A mower's cutting deck hangs on four lift arms and needs a closed flank on each side. In mm, y runs back along the machine and z up from the ground, with the deck at its highest; it drops 90 from there.
- The arm pins turn in pressed bushes with a 22 seat, at (y, z) = (-54.4, 296.6) and (600.6, 230.6).
- The deck's top sheet is welded to the inner face. Its upper face is z = 184 and it runs from y -95 to 775.
- The blades turn at z 125 to 131 and must be covered sideways.
- A box tube of the chassis crosses over the deck ahead of the front pins, at y -99 to -79 and z 194 to 229. The flank must stay clear of it.
- The flank may touch humps and should ride over them.
- The deck weighs 105 kg and works on 30 degree side slopes.
- Stones and wet grass; 600 a year.

One flat plate does three jobs: skirt, skid and hanger. It is laser-cut from 6 mm S235, with the bush holes reamed to 22 mm. With no folds, the same piece serves on both sides.

The lower edge lies at z 100, so it covers the blades by 25 mm and still clears level ground by 10 mm at the lowest cut. Its front corner has a 70 mm radius, which lets it climb a hump.

Two ears rise from the top edge to the pins. The front one is the taller, 113 mm from deck to pin, and the side slope bends it. Half of the 515 N side force on this ear gives 258 x 113 / 570 mm³ = 51 MPa. That is why it widens to 95 mm at its root. It widens only to the rear, because the chassis' box tube passes 4.6 mm ahead of it and 10 mm above the plate's top edge. As the deck drops, the arms swing it back, away from the tube. At least 9 mm of steel stays round each bush hole.

The part in FreeCAD (millimetres):

```python
"""Deck side. A skid with two ears, by which the deck hangs on the lift cranks.

Drawn lying flat: x is the machine's y, y is its z, and the thickness grows along z from 0.
"""

import math
import FreeCAD as App
import Part
from FreeCAD import Vector

EDGE_BREAK = 0.2  # brushed onto the cut edges of the large sheet pieces that a hand meets
NOSE_Y = -105
DECK_SIDE_T = 6
DECK_TOP = 184
DECK_BOTTOM = 100
DECK_Y = (-95, 775)
SHAFTS = [(110, 311), (765, 245)]
ARM = 165
ARM_DIP = 5
LINK_BUSH = (22, 9, 28, 3)


def polar(radius, angle, centre=(0, 0)):
    return centre[0] + radius * math.cos(math.radians(angle)), centre[1] + radius * math.sin(math.radians(angle))


def contour(points, radii):
    """A closed wire through points, each corner rounded by its radius."""
    edges, ends = [], []
    for before, corner, after, radius in zip([points[-1], *points], points, [*points[1:], points[0]], radii):
        a, b = (before - corner).normalize(), (after - corner).normalize()
        half = a.getAngle(b) / 2
        back = radius / math.tan(half) if radius else 0
        crown = corner + (a + b).normalize() * (radius / math.sin(half) - radius) if radius else None
        ends.append((corner + a * back, crown, corner + b * back))
    for (start, crown, end), following in zip(ends, [*ends[1:], ends[0]]):
        if crown is not None:
            edges.append(Part.Arc(start, crown, end).toShape())
        if (following[0] - end).Length > 1e-6:
            edges.append(Part.LineSegment(end, following[0]).toShape())
    return Part.Wire(edges)


def outline(corners):
    """A face from corners (u, v) or (u, v, corner radius)."""
    return Part.Face(contour([Vector(c[0], c[1], 0) for c in corners], [c[2] if len(c) > 2 else 0 for c in corners]))


def break_edges(sheet, thickness, size):
    """Chamfers the cut edges of a flat sheet, on both of its sides."""
    return sheet.makeChamfer(size, [e for e in sheet.Edges if abs(e.CenterOfMass.z - thickness / 2) > thickness / 4])


DECK_PINS = [polar(ARM, 180 + ARM_DIP, shaft) for shaft in SHAFTS]

(fy, fz), (ry, rz) = DECK_PINS
side = outline([(NOSE_Y, DECK_TOP), (NOSE_Y, DECK_BOTTOM, 70), (DECK_Y[1], DECK_BOTTOM, 12), (DECK_Y[1], DECK_TOP), (ry + 45, DECK_TOP, 10), (ry + 18, rz + 20, 18), (ry - 18, rz + 20, 18),
                (ry - 45, DECK_TOP, 10), (fy + 75, DECK_TOP, 10), (fy + 17, fz + 20, 18), (fy - 20, fz + 20, 18), (fy - 20, DECK_TOP, 6)]).extrude(Vector(0, 0, DECK_SIDE_T))
side = break_edges(side, DECK_SIDE_T, EDGE_BREAK)

# the holes for the pins keep their sharp edges
for y, z in DECK_PINS:
    side = side.cut(Part.makeCylinder(LINK_BUSH[0] / 2, DECK_SIDE_T + 2, Vector(y, z, -1)))

result = side
Part.show(result)
```
